Water tanks in a window robot are filled from below, through necks that pass the floor into a suction chamber. Air must not leak in round a neck.

Taking the neck's centre as datum: the neck is 16.6 x 29 mm with 2 mm corners, and the opening in the floor is 16.9 x 29.3 mm. Round the neck the tank has a flat rim of 22.6 x 35 mm with 4 mm corners. When the tank is screwed down, the rim stands 1 mm above the floor, and both are mouldings that vary a little. The chamber is at 4,500 Pa below the air around the tank, and splashes are likely. Two per robot make 120,000 a year.

With 1 mm between two mouldings that vary, the seal has to be soft. I use soft closed-cell EPDM foam sheet 1.5 mm thick, squeezed by a third, which yields easily and doesn't lift the tank off its screws. Open cells would let air through and soak up the splashes.

The frame is cut on a steel-rule die. Its opening is 16.7 x 29.1 mm, 0.1 mm over the neck, so it slips on the tank and stays square while the tank is lowered. Outside it measures 22.8 x 35.2 mm and covers the rim but for 0.3 mm at the corners. That gives a band 3 mm wide, three times its squeezed height, so the suction can't draw it into the slit round the neck.

The part in OpenSCAD (millimetres):

```openscad
// Neck gasket.

$fn = 96;

NECK_W = 16.6;
NECK_L = 29;

thickness = 1.5;
eps = 0.01;

module rounded(width, length, radius) {
    offset(r = radius)
        square([width - 2 * radius, length - 2 * radius], center = true);
}

difference() {
    linear_extrude(height = thickness)
        rounded(NECK_W + 6.2, NECK_L + 6.2, 5.1);
    translate([0, 0, -eps])
        linear_extrude(height = thickness + 2 * eps)
            rounded(NECK_W + 0.1, NECK_L + 0.1, 2);
}
```
